This belly closes a 42 g camera quadcopter from below and carries its camera and recorder. Datum: body centre at floor level, nose to -y, mm.

- Upper shell: joint at z 16.5, lower at the nose. Screws 1.4 mm at (-6.1, -19.8), (±12.5, 0) and 28.8 out along each 45 degree arm, 0.6 aside; 2.9 to 3 mm spigots come down there.
- Legs: each rests two toes on the arm's end, at z 15.2, 32.5 out, beside a 1.3 slot.
- Camera: 6 x 6 head, 5 mm barrel, axis z 7.5, shoulder y -20.8, back y -18.8.
- Video board: 18 x 29.5 x 0.8, with an ear that reaches x -10.1 from y 1.6 back, underside z 3.5, holes 1.8 at (-5.6, -11.4) and (6.6, 12.6), where the battery's holder presses it down.
- Battery: 10.5 g, 20 wide, enters from the tail above z 7; stopped at y -17.2, clear of the camera.
- Right flank: microSD card at y 8.5, z 5.35, pulled by fingernail; button 2.6 x 1.2 at y -6, z 5.
- Clear of the floor. 200,000 a year.

Openings in the sides decide the tool, so I gather them. Card slot, 10 mm nail notch, button hole and its dish share one slide on the right flank; the lens takes a second. The rest draws straight out of an ABS injection mould parted at the joint, with 1.1 mm body walls and 1.0 mm arm covers.

The camera barrel presses into a bore with six crush ribs at 4.9 mm, inside a round hood 8.8 mm across. Behind it a bulkhead stops the battery. It is braced forward on both sides of the camera head, so a knock goes into the shell and not into the lens.

Two 1.6 mm pegs locate the video board and stand 3.1 mm above its seat, which leaves length for a part to be pressed on over the board. The tail end is open for the battery. Each arm cover ends in two steps for the leg's toes, with a 1.1 mm tongue between them that enters the leg's slot. The belly's lowest point is 1.8 mm above the floor.

The model, in CadQuery:

```python
"""Lower shell."""

import math
import cadquery as cq

ARMS = (315, 225, 135, 45)  # front left, front right, rear right, rear left
SEAM = 16.5
NOSE_DIP = ((-19.5, SEAM), (-28, 12))  # the seam drops toward the nose and the tail: (y, z)
TAIL_DIP = ((19.5, SEAM), (33, 15.8))
WALL, BODY_WALL = 1.0, 1.1  # of the arms and of the body
DRAFT = 1.5
BLEND = 1.5  # between arms and body
HULL = [
    (-27.4, 1.2, 13.1, 11.5, 2.0, 2.0),
    (-26.8, 3.0, 14.1, 10.2, 2.0, 2.2),
    (-25.2, 5.5, 15.8, 7.4, 2.0, 2.4),
    (-22, 8.6, 18.1, 3.8, 1.9, 3.0),
    (-17.5, 11.9, 20.5, 2.6, 1.8, 5.0),
    (-12, 13.5, 22.6, 2.1, 1.8, 5.5),
    (-6, 14.5, 24.0, 1.8, 1.8, 5.5),
    (1, 14.9, 24.9, 1.8, 1.9, 5.5),
    (8, 14.3, 25.3, 1.8, 2.1, 6.0),
    (13, 13.3, 25.1, 1.8, 2.3, 7.5),
    (18, 11.8, 24.3, 1.9, 2.5, 9.0),
    (23, 8.8, 22.6, 1.9, 2.5, 9.0),
    (28, 5.2, 20.0, 1.9, 2.4, 9.0),
    (31, 2.7, 17.9, 1.9, 2.1, 9.0),
    (32, 1.0, 16.7, 1.9, 2.0, 9.0)]
ARM = [
    (12, 4.6, 20.4, 13.8, 2.1, 2.2),
    (17, 4.0, 20.2, 13.8, 2.1, 2.2),
    (21, 3.4, 19.9, 13.8, 2.1, 2.2),
    (26, 3.2, 19.8, 13.8, 2.1, 2.2),
    (32, 3.2, 19.8, 13.8, 2.1, 2.2),
    (36, 3.7, 19.9, 14.2, 2.3, 2.6),
    (40, 5.0, 20.0, 14.6, 2.8, 3.5),
    (44, 5.9, 20.1, 14.7, 3.2, 4.0),
    (47, 6.0, 20.1, 14.7, 3.2, 4.0),
    (50, 5.4, 20.0, 14.7, 3.2, 4.0),
    (53, 4.0, 19.8, 14.8, 3.0, 3.5),
    (55.5, 2.1, 19.6, 14.9, 2.6, 3.0),
    (56.6, 1.0, 19.4, 15.0, 2.4, 2.6)]
BELLY_END = 17.3
CRUSH_R = 0.3
WIRE_SLOT = 1.3
JOINT, JOINT_GAP, STEP_Z, TOE_L = 32.5, 0.1, 15.2, 1.2
ARM_BOSS, ARM_BOSS_D = (28.8, 0.6, 15.6), 3  # x, y and the height at which the bosses meet
CLEAR_D = 1.55
RECESS_D = 2.9
FLANGE = 1.1
SPIGOT_D, SPIGOT_H = 2.9, 1.1  # each upper boss enters a socket in the belly
NOSE_BOSS, SIDE_BOSS = (-6.1, -19.8, 13.8), (12.5, 0, 15.3)  # x, y and the height at which the bosses meet
SHELL_BOSSES = (NOSE_BOSS, SIDE_BOSS, (-SIDE_BOSS[0], *SIDE_BOSS[1:]))
LENS_Z, HOOD_R, HOOD_Y = 7.5, 4.4, -23.6
LENS_D, CAMERA_W, CAMERA_Y = 5, 6, (-23.2, -20.8, -18.8)  # front of the lens, shoulder and back
VIDEO_Z, VIDEO_W, VIDEO_Y = 3.5, 18, (-14, 15.5)
VIDEO_PEGS, VIDEO_PEG_D = ((-5.6, -11.4), (6.6, 12.6)), 1.6
CARD_Y = 8.5
VIDEO_EAR = (-10.1, 1.6)
CARD_Z, CARD_SLOT = 5.35, (11.8, 1.7)  # takes a microSD card, 15 x 11 x 1, with its lip upward
NAIL_NOTCH = (10, 3.8)  # lets a fingernail behind the card's lip
KEY_Y, KEY_W, KEY_H, KEY_STOP = -6, 2.6, 1.2, -11.75  # record button on the right side
DISH_X = -12.7
DISH = (2.1, 1.2)
SIDE_Z = 5.0
CELL = (20, 38, 7.5)
BULKHEAD_Y, BULKHEAD_TOP = -17.2, 14.3  # the belly's wall that stops the battery, 1.6 behind the camera head
TRAY_Z = 6
BAY_PLAY = 0.35
BAY_X = CELL[0] / 2 + BAY_PLAY
TONGUE_W = 7.4


def slope(degrees):
    return math.tan(math.radians(degrees))


def seam(y):
    """Height of the seam between canopy and belly."""
    for (y0, z0), (y1, z1) in (NOSE_DIP, TAIL_DIP):
        if (y - y0) / (y1 - y0) > 0:
            return z0 + (z1 - z0) * (y - y0) / (y1 - y0)
    return SEAM


def even(rows, count):
    """Rows at even steps, on curves that pass through the given ones and never overshoot them."""
    steps = [math.hypot(b[0] - a[0], max(abs(b[1] - a[1]), abs(b[2] - a[2]))) for a, b in zip(rows, rows[1:])]
    rates = [[(v - u) / h for u, v in zip(a, b)] for a, b, h in zip(rows, rows[1:], steps)]
    slopes = [rates[0], *([2 * p * q / (p + q) if p * q > 0 else 0 for p, q in zip(a, b)] for a, b in zip(rates, rates[1:])), rates[-1]]
    out = []
    for i in range(count):
        s, k = i * sum(steps) / (count - 1), 0
        while k < len(steps) - 1 and s > steps[k]:
            s, k = s - steps[k], k + 1
        t, h = s / steps[k], steps[k]
        out.append([(1 + 2 * t) * (1 - t) ** 2 * a + t * (1 - t) ** 2 * h * p + t * t * (3 - 2 * t) * b + t * t * (t - 1) * h * q
                    for a, b, p, q in zip(rows[k], rows[k + 1], slopes[k], slopes[k + 1])])
    return out


def arch(x, half, base, crest, full, draft):
    """A section across x from the seam to the crest; its drafted flanks run on past the seam, to be trimmed there."""
    rise, spans = crest - base, 16
    lean = min(draft * abs(rise), 0.3 * half)
    turns = [k * math.pi / 600 for k in range(601)]
    lifts = [math.sin(t) ** (2 / full) if 0 < k < 600 else 0 for k, t in enumerate(turns)]
    fine = [cq.Vector(x, (half - lean * r) * math.copysign(abs(math.cos(t)) ** (2 / full), math.cos(t)), base + rise * r)
            for t, r in zip(turns, lifts)]
    run = [0]
    for a, b in zip(fine, fine[1:]):
        run.append(run[-1] + (b - a).Length)
    points = [fine[0]]
    for k in range(1, spans):
        s = run[-1] * k / spans
        i = sum(r <= s for r in run) - 1
        points.append(fine[i] + (fine[i + 1] - fine[i]) * ((s - run[i]) / (run[i + 1] - run[i])))
    points.append(fine[-1])
    up, down = (cq.Vector(0, -lean, way * rise).normalized() * (run[-1] / spans) for way in (1, -1))
    points = [points[0] - up, *points, points[-1] + down]
    flank = cq.Edge.makeSpline(points, tangents=[up, down], parameters=list(range(spans + 3)), scale=False)
    return cq.Wire.assembleEdges([flank, cq.Edge.makeLine(points[-1], points[0])])


def skin(table, inset, base=lambda x: SEAM):
    """The smooth solid below the seam; with an inset, what lies that far inside it."""
    rows = even([(x, half, bottom, m) for x, half, top, bottom, n, m in table], 26)
    sections = []
    for a, (x, half, crest, full), b in zip([rows[0], *rows], rows, [*rows[1:], rows[-1]]):
        wide, high = (math.hypot(1, (b[i] - a[i]) / (b[0] - a[0])) for i in (1, 2))
        if full < 2.1:  # pointed sections need more to keep their flanks as thick
            full, wide = full - 0.6 * inset * (2.1 - full), wide * (1 + 0.5 * (2.1 - full))
        depth = inset * (1 + 0.45 * abs(base(b[0]) - base(a[0])) / (b[0] - a[0]))  # and so do those that sink with the seam
        half, crest = half - depth * wide, crest + depth * high
        if half > 0.6 and base(x) - crest > 0.4:
            sections.append(arch(x, half, base(x), crest, full, slope(DRAFT) * min(wide, 3)))
    return cq.Workplane(obj=cq.Solid.makeLoft(sections))


def hull(inset=0.0):
    return skin(HULL[:12], inset, seam).rotate((0, 0, 0), (0, 0, 1), 90)


def arm(inset=0.0):
    return skin(ARM, inset)


def on_arms(part):
    return cq.Workplane("XY").newObject([part.val().rotate(cq.Vector(0, 0, 0), cq.Vector(0, 0, 1), a) for a in ARMS])


def post(x, y, z0, z1, d, draft=0.7):
    """A round boss, pin or cored hole that is d across at z1 and grows toward its root at z0."""
    h = abs(z1 - z0)
    return cq.Workplane(obj=cq.Solid.makeCone(d / 2 + h * slope(draft), d / 2, h, cq.Vector(x, y, z0), cq.Vector(0, 0, z1 - z0)))


def rib(xs, ys, z0, z1, draft=0.7):
    """A block that spans xs and ys at z1 and grows toward its root at z0."""
    w, h, g = xs[1] - xs[0], ys[1] - ys[0], abs(z1 - z0) * slope(draft)
    return (
        cq.Workplane("XY", origin=(sum(xs) / 2, sum(ys) / 2, z0))
        .rect(w + 2 * g, h + 2 * g)
        .workplane(offset=z1 - z0)
        .rect(w, h)
        .loft(ruled=True)
    )


def below_seam():
    """All that lies under the seam."""
    below = cq.Workplane("XY", origin=(0, 0, SEAM - 40)).box(140, 140, 40, centered=(True, True, False))
    for (y0, z0), (y1, z1) in (NOSE_DIP, TAIL_DIP):
        below = below.cut(cq.Workplane("YZ").polyline([(y0, z0), (y1, z1), (y1 * 1.1, z0)]).close().extrude(12.5, both=True))
    return below


def airframe():
    """The solid half of body and arms under the seam, the arms blended into the body."""
    def at_root(edge):
        c = edge.positionAt(0.5)
        return 14 < math.hypot(c.x, c.y) < 23 and abs(abs(c.x) - abs(c.y)) < 4 and SEAM - c.z > 1
    return hull().union(on_arms(arm())).intersect(below_seam()).edges().filter(at_root).fillet(BLEND)


def lower_arm_fittings():
    """What one arm cover carries: the screw's pad and the solid end under the steps."""
    pad = rib((ARM_BOSS[0] - ARM_BOSS_D / 2 - 1, JOINT - JOINT_GAP), (-4, 4), 13, SEAM - 0.1, 0)
    return pad.intersect(arm(WALL / 2))


def cover_end():
    """All that is cut from the end of an arm cover: it leaves the tongue and the two steps."""
    tongue = rib((JOINT - 2 * TOE_L, JOINT - JOINT_GAP), (0.1 - WIRE_SLOT / 2, WIRE_SLOT / 2 - 0.1), STEP_Z, SEAM - 0.3, 0)
    return (
        rib((JOINT - JOINT_GAP, 60), (-8, 8), 10, 20, 0)
        .union(rib((JOINT - TOE_L - JOINT_GAP, JOINT), (-8, 8), STEP_Z, 20, 0))
        .cut(tongue.edges(">Z and |X").chamfer(0.25))
    )


def screw_seat(x, y, z, spigot_d):
    """The recess for a screw's head, the hole for its shank and the socket for the upper shell's boss, which ends at z."""
    return (
        post(x, y, 0, z - FLANGE, RECESS_D, 0.5)
        .union(cq.Workplane("XY", origin=(x, y, z - FLANGE)).circle(CLEAR_D / 2).extrude(FLANGE))
        .union(post(x, y, z + SPIGOT_H + 0.2, z, spigot_d + 0.15, 3))
    )


def lens_opening():
    """The hood's flared mouth, and the bore whose crush ribs hold the lens barrel."""
    mouth = (
        cq.Workplane("YZ", origin=(0, 0, LENS_Z))
        .polyline([(-29, 0), (HOOD_Y + 0.8, 0), (HOOD_Y + 0.8, 3.1), (HOOD_Y, 3.3), (-29, 3.6)])
        .close()
        .revolve(360, (0, 0), (1, 0))
    )
    depth = CAMERA_Y[1] - HOOD_Y
    bore = (
        cq.Workplane("XZ", origin=(0, CAMERA_Y[1], LENS_Z))
        .circle((LENS_D + 0.15) / 2)
        .extrude(depth)
        .polarArray((LENS_D - 0.1) / 2 + CRUSH_R, 0, 360, 6)
        .circle(CRUSH_R)
        .cutBlind(depth)
    )
    return mouth.union(bore)


def side_openings():
    """Card slot, nail notch, button hole and the button's dish in the right side."""
    sizes = ((CARD_Y, CARD_Z, *CARD_SLOT, -VIDEO_W / 2), (CARD_Y, CARD_Z + NAIL_NOTCH[1] / 2, *NAIL_NOTCH, -VIDEO_W / 2),
             (KEY_Y, SIDE_Z, KEY_W + 0.3, KEY_H + 0.25, KEY_STOP))
    openings = (
        cq.Workplane("YZ", origin=(DISH_X, KEY_Y, SIDE_Z))
        .ellipse(*DISH)
        .workplane(offset=-1.8)
        .ellipse(DISH[0] + 1.2, DISH[1] + 1.2)
        .workplane(offset=-20 - (DISH_X - 1.8))
        .ellipse(DISH[0] + 1.4, DISH[1] + 1.4)
        .loft(ruled=True)
    )
    for y, z, w, h, x in sizes:
        openings = openings.union(cq.Workplane("XY", origin=(-20, y - w / 2, z - h / 2)).box(20 + x, w, h, centered=False))
    return openings


def screw_scallops():
    """Where the screws' recesses break out of the belly's flanks."""
    return [rib((0.25, 5), (-1.1, 1.1), 0, top).rotate((0, 0, 0), (0, 0, 1), way).translate((x, y, 0))
            for (x, y, _), way, top in zip(SHELL_BOSSES, (230, 0, 180), (6.4, 8.5, 8.5))]


def tail_opening():
    """All that lies behind the belly's open end."""
    line = [(BELLY_END - 0.3, 0), (30, 0), (30, 20), (BELLY_END + 0.1, 20)]
    return cq.Workplane("YZ").polyline(line).close().extrude(12.2, both=True)


def make_inner():
    """Walls, bosses and pegs inside the belly."""
    # wall behind the hood, whose shoulder takes the camera head
    r = HOOD_R + 0.1
    foot = r + LENS_Z * slope(1)
    inner = (
        cq.Workplane("XZ", origin=(0, CAMERA_Y[1], 0))
        .moveTo(-foot, 0)
        .lineTo(foot, 0)
        .lineTo(r, LENS_Z)
        .threePointArc((0, LENS_Z + r), (-r, LENS_Z))
        .close()
        .extrude(8)
    )
    for x, y, z in SHELL_BOSSES:
        inner = inner.union(post(x, y, 0, z + SPIGOT_H, RECESS_D + 1.85, 0.5))
    inner = inner.cut(rib((-BAY_X, BAY_X), (-3, 3), SEAM + 1, TRAY_Z, 0.5))  # flats for the battery
    x, y, z = NOSE_BOSS
    inner = inner.union(rib((x - 5, x - 1), (y - 1.6, y + 1.6), 0, z - 0.2))
    # the bulkhead that stops the battery, braced to the hood's wall on both sides of the camera head
    cheek = CAMERA_W / 2 + 0.25
    for side in (1, -1):
        inner = (
            inner
            .union(rib(sorted((side * cheek, side * 14)), (BULKHEAD_Y - 1.2, BULKHEAD_Y - 0.05), 0, BULKHEAD_TOP, 0.5))
            .union(rib(sorted((side * (cheek + 0.02), side * (cheek + 1.1))), (CAMERA_Y[1] - 1, BULKHEAD_Y - 0.5), 0, LENS_Z + HOOD_R - 1.5, 0.5))
        )
    inner = (
        inner
        .union(rib((-14, -cheek - 0.5), (y, BULKHEAD_Y - 0.5), 0, z - 0.3, 0.5))
        .union(rib((x, -cheek - 0.5), (y - 5, y), 0, LENS_Z + HOOD_R - 1.6, 0.5))
        .union(rib((6.2, 7.3), (y - 5, BULKHEAD_Y - 0.5), 0, z - 0.3, 0.5))
        .union(rib((-15, KEY_STOP), (KEY_Y - DISH[0] - 1.4, KEY_Y + DISH[0] + 1.4), 2, SIDE_Z + DISH[1] + 1.6, 0))
    )
    for x, y in VIDEO_PEGS:
        inner = inner.union(post(x, y, 1, VIDEO_Z, 3.4)).union(post(-x, y, 1, VIDEO_Z, 1.6))
    inner = inner.union(rib((-14, 14), (BELLY_END - 1.3, BELLY_END + 1), 1, TRAY_Z))
    return inner.intersect(hull(WALL / 2))


def make_lower_shell():
    shell = (
        airframe()
        .union(cq.Workplane("XZ", origin=(0, HOOD_Y, LENS_Z)).circle(HOOD_R).extrude(-6))
        .edges("%CIRCLE").edges("<Z").fillet(0.4)
        .cut(hull(BODY_WALL))
        .cut(on_arms(arm(WALL)))
    )
    # room round the video board's corners
    room = cq.Workplane("XY", origin=(0, 0, VIDEO_Z - 0.1)).polyline(video_outline()).close().offset2D(0.2, "intersection").extrude(2)
    shell = shell.cut(room).union(make_inner())
    # seats for the camera head and the button's flange
    shell = (
        shell
        .cut(rib((-CAMERA_W / 2 - 0.05, CAMERA_W / 2 + 0.05), (CAMERA_Y[1], CAMERA_Y[2]), LENS_Z, LENS_Z - CAMERA_W / 2 - 0.03, 0))
        .cut(rib((KEY_STOP, KEY_STOP + 2), (KEY_Y - KEY_W / 2 - 1.1, KEY_Y + KEY_W / 2 + 1.1), SIDE_Z + 0.3, SIDE_Z - KEY_H / 2 - 0.2, 0))
        .union(on_arms(lower_arm_fittings()))
        .cut(on_arms(cover_end()))
    )
    # the open tail end, with a notch under the holder's tongue
    shell = (
        shell
        .cut(tail_opening())
        .cut(rib((-TONGUE_W / 2 - 0.5, TONGUE_W / 2 + 0.5), (BELLY_END - 2, BELLY_END + 1), 8, TRAY_Z - 0.9))
    )
    for x, y in VIDEO_PEGS:
        tip = cq.Solid.makeCone(VIDEO_PEG_D / 2, VIDEO_PEG_D / 2 - 0.25, 0.4, cq.Vector(x, y, VIDEO_Z + 2.7))
        shell = (
            shell
            .union(cq.Workplane("XY", origin=(x, y, VIDEO_Z)).circle(VIDEO_PEG_D / 2).extrude(2.7))
            .union(cq.Workplane(obj=tip))
        )
    for boss in SHELL_BOSSES:
        shell = shell.cut(screw_seat(*boss, SPIGOT_D))
    shell = shell.cut(on_arms(screw_seat(*ARM_BOSS, ARM_BOSS_D)))
    for opening in (lens_opening(), side_openings(), *screw_scallops()):
        shell = shell.cut(opening)
    return shell


def video_outline():
    x, (front, rear) = VIDEO_W / 2, VIDEO_Y
    ear_x, ear_y = VIDEO_EAR
    return [(x - 2.1, front), (x, front + 4.7), (x, rear - 1.2), (x - 0.4, rear), (ear_x + 0.4, rear), (ear_x, rear - 0.4), (ear_x, ear_y),
            (-x, ear_y + ear_x + x), (-x, front + 4.7), (2.1 - x, front)]


result = make_lower_shell()
```
